A roller chain, ISO 606 size 12A, turns a lifting shaft at the far end of a cart. As it wears, its slack strand must be pushed up. An adjustable post does the pushing, and this part is what the chain rubs on.

- The post is 30 across, with a 15.9 spigot, 24.2 long, at its end. A 24 mm washer closes the spigot.
- The chain runs across the spigot's middle and is 22.6 wide over its plates.
- At its lowest setting the post's axis is 17.5 above the floor plate.
- Chain speed is at most 0.12 m/s, in short strokes, both ways. Only the slack strand touches the part.
- No lubrication beyond the chain's own. 400 a year.

At 0.12 m/s and with only slack-side force, a roller on a bearing is not needed; a plain plastic ring will do. Acetal slides well on steel and does not wear the chain's plates. The ring is drilled and parted off from rod.

It is 24 wide, so both rows of plates rest on it, and leaves 0.2 on the spigot. The washer is therefore tightened on steel and the ring stays free. With a 16 mm bore on the 15.9 spigot it can turn and share the wear round its rim.

The outside is 32. That stands 1 mm proud of the post, so the chain touches plastic first, and still clears the floor by 1.5 at the lowest setting.

The model, in build123d:

```python
"""Chain slide. Pushes up the chain's slack strand; the post's travel takes up 1% of wear. z runs along the spigot, from the post's shoulder"""

from build123d import *

SLIDE = (32, 24)
SLIDE_SPIGOT = 16


def turned(profile, mode=Mode.ADD, place=Pos()):
    """Revolves (diameter, z) points about z."""
    with BuildSketch(Plane(place * Plane.XZ.location)) as section:
        Polygon(*[(d / 2, z) for d, z in profile], align=None)
    revolve(section.sketch, Axis(place), mode=mode)


def ring(outer, inner, z0, z1, c=0):
    """The section of a ring, its four edges chamfered by c."""
    if not c:
        return [(inner, z0), (outer, z0), (outer, z1), (inner, z1)]
    return [(inner, z0 + c), (inner + 2 * c, z0), (outer - 2 * c, z0), (outer, z0 + c), (outer, z1 - c), (outer - 2 * c, z1), (inner + 2 * c, z1), (inner, z1 - c)]


with BuildPart() as p:
    turned(ring(SLIDE[0], SLIDE_SPIGOT, 0, SLIDE[1]))

result = p.part
```
